Copper tube from a coil enters a straightening machine between two grooved rollers, one above the other. Design the post that holds them.

Datum: tube axis at the rollers; x toward the coil, y backward, z up.
- The rollers measure 42 mm across the groove's root. A 12.7 mm tube must pass with 0.1 mm to spare at each.
- Their axles lie along y. Each has a 12 mm shoulder ending at y 21, then M10 thread to y 37. Spacers on the axles end at y 20.
- The stand's plate ends at x -25, between z -42 and -57. Its end face has M6 threads, 14 mm deep, at z -49.5, y 25.5 and 36.5.
- Load: a 12.7 x 1.0 tube yields at 8.2 N m and is held again 91 mm further on. Bent to and fro, it presses a roller up or down with up to 3 x 8,200 / 91 = 270 N.
- 120 a year.

Both axles go into one block, so their spacing depends on a single set-up and not on assembly. They sit at z ±27.45: half of 42 + 12.7, plus 0.1 mm of play. Each has an M10 thread with a 12 mm seat, 2 mm deep, that centres the shoulder.

The block is milled from C45 and measures 40 x 22 x 103 mm. Its front face lies at y 20, where the spacers end, and the 22 mm thickness leaves 5 mm behind the axle's thread. The lower end is flush with the plate's underside.

Two 6.6 mm holes run through the 40 mm width for M6 x 50 screws, which enter the plate by 10 mm. They pass well below the lower axle.

The load is small for this section. It acts 31 mm in front of the post's middle, so 270 x 31 = 8,370 N mm, or 3.5 N/mm² across an axle hole.

The part in FreeCAD (millimetres):

```python
"""Entry post."""

import FreeCAD as App
import Part
from FreeCAD import Vector


def both(size, middle=0):
    return middle - size / 2, middle + size / 2


RIGHT = Vector(1, 0, 0)
BACK = Vector(0, 1, 0)
SIDES = (-1, 1)
TUBE_D = 12.7
PLAY = 0.1  # between the tube and each roller
CLEAR = {3: 3.4, 4: 4.5, 5: 5.5, 6: 6.6, 8: 9, 10: 11}  # ISO 273
SHOULDER_SCREWS = {6: (5, 9.5, 10, 4.5, 3), 10: (8, 13, 16, 7, 5), 12: (10, 16, 18, 9, 6)}  # ISO 7379: thread, its length, head, its height, key
FLAT_BANK_X = 730
ROLLER_ROOT = 42
ROLLER_OFFSET = (ROLLER_ROOT + TUBE_D) / 2
AXLE_D = 12
BODY_Z, BACKING_Z = (20, 42), (42, 57)
BANK_PLATE_X = (-173, 252)
ENTRY_X, ENTRY_OFFSET, ENTRY_POST_W, ENTRY_POST_TOP = 1007, ROLLER_OFFSET + PLAY, 40, 46
ENTRY_POST_X = FLAT_BANK_X + BANK_PLATE_X[1] - ENTRY_X
ENTRY_SCREWS = [(y, -sum(BACKING_Z) / 2) for y in both(11, sum(BODY_Z) / 2)]


def holes(shape, points, way, d, depth):
    """Drilled, reamed or tapped holes; a thread is drawn at its major diameter."""
    for point in points:
        shape = shape.cut(Part.makeCylinder(d / 2, depth, point, way))
    return shape


axles = [Vector(0, BODY_Z[0], side * ENTRY_OFFSET) for side in SIDES]
screws = [Vector(ENTRY_POST_X, y, z) for y, z in ENTRY_SCREWS]

part = Part.makeBox(
    ENTRY_POST_W,
    BODY_Z[1] - BODY_Z[0],
    ENTRY_POST_TOP + BACKING_Z[1],
    Vector(ENTRY_POST_X, BODY_Z[0], -BACKING_Z[1]),
)
part = holes(part, axles, BACK, SHOULDER_SCREWS[AXLE_D][0], BODY_Z[1] - BODY_Z[0])
part = holes(part, axles, BACK, AXLE_D, 2)
part = holes(part, screws, RIGHT, CLEAR[6], ENTRY_POST_W)

result = part.removeSplitter()
Part.show(result)
```
